A cleaning robot looks down with small infrared sensors to see where the row of solar modules ends. Each hangs outside a frame rail on this part.

- Rail: flat vertical outer face, with two M6 bolts at the same height, 40 mm apart. The first is the datum. The rail's lower edge is 15 mm below the bolts.
- Sensor: 31 wide, 20 high, 11 thick. Its two 2.9 mm tapping screws go in 103 mm below the bolts, at 6.2 mm before and 19.2 mm beyond the first one.
- Its lead is held by a bonded clip with a 12 × 12 mm base, centred 34 mm beyond the first bolt and 47 mm below it, on the rail side.
- The glass is 169 mm below the bolts; keep 50 mm clear.
- Load: the sensor's 25 g, and knocks in handling.
- Outdoors; 800 a year, used on both sides of the robot.

Everything here lies in one plane, so a flat laser-cut strap does the job and the same piece fits both sides. I use 3 mm 5052: the sensor weighs nothing, but a strap that hangs this far below its bolts gets knocked, and the tapping screws need some thread.

It is 66 mm wide over the rail, where both bolts keep it from swinging. Below the rail one edge tapers, down to 37 mm at the bottom. The taper still leaves metal behind the whole clip base. The lower edge is 109 mm under the bolts, 60 mm over the glass.

The two Ø2.3 pilot holes are drilled. The bolt holes are cut at Ø6.6. Corners are rounded, and the strap is tumbled and powder coated.

The model, in CadQuery:

```python
"""Sensor strap.

Y runs along the rail from the strap's straight edge, Z is up. The first bolt is at y = 12, z = 165.
"""

import cadquery as cq

SIDES = (-1, 1)
STOUT = 3
CLEAR = {3: 3.4, 4: 4.5, 5: 5.5, 6: 6.6, 8: 9, 10: 10.5, 12: 12.5, 16: 16.5, 22: 22.5}
PILOT = {2.9: 2.3, 4.2: 3.3}
RAIL_H = 55
RAIL_TOP = 205
RAIL_LOW = RAIL_TOP - RAIL_H
SENSOR_HOLES = 25.4
SENSOR_HOLE_Z = -7
STRAP_TOP, STRAP_LOW, STRAP_W, STRAP_TIP = 178, 56, 66, 37
STRAP_BOLTS, STRAP_BOLT_Z = (12, 52), 165
EDGE_SENSOR_Y, EDGE_SENSOR_Z = STRAP_TIP / 2, 69

STRAP_PILOTS = [(EDGE_SENSOR_Y + s * SENSOR_HOLES / 2, EDGE_SENSOR_Z + SENSOR_HOLE_Z) for s in SIDES]

piece = (
    cq.Workplane("YZ")
    .polyline([(0, STRAP_TOP), (0, STRAP_LOW), (STRAP_TIP, STRAP_LOW), (STRAP_W, RAIL_LOW), (STRAP_W, STRAP_TOP)])
    .close()
    .pushPoints([(y, STRAP_BOLT_Z) for y in STRAP_BOLTS])
    .circle(CLEAR[6] / 2)
    .pushPoints(STRAP_PILOTS)
    .circle(PILOT[2.9] / 2)
    .extrude(STOUT)
)
piece = piece.edges(cq.selectors.NearestToPointSelector((STOUT / 2, STRAP_W, RAIL_LOW))).fillet(10)
piece = piece.edges("|X and (<Z or >Z)").fillet(3)

result = piece
```
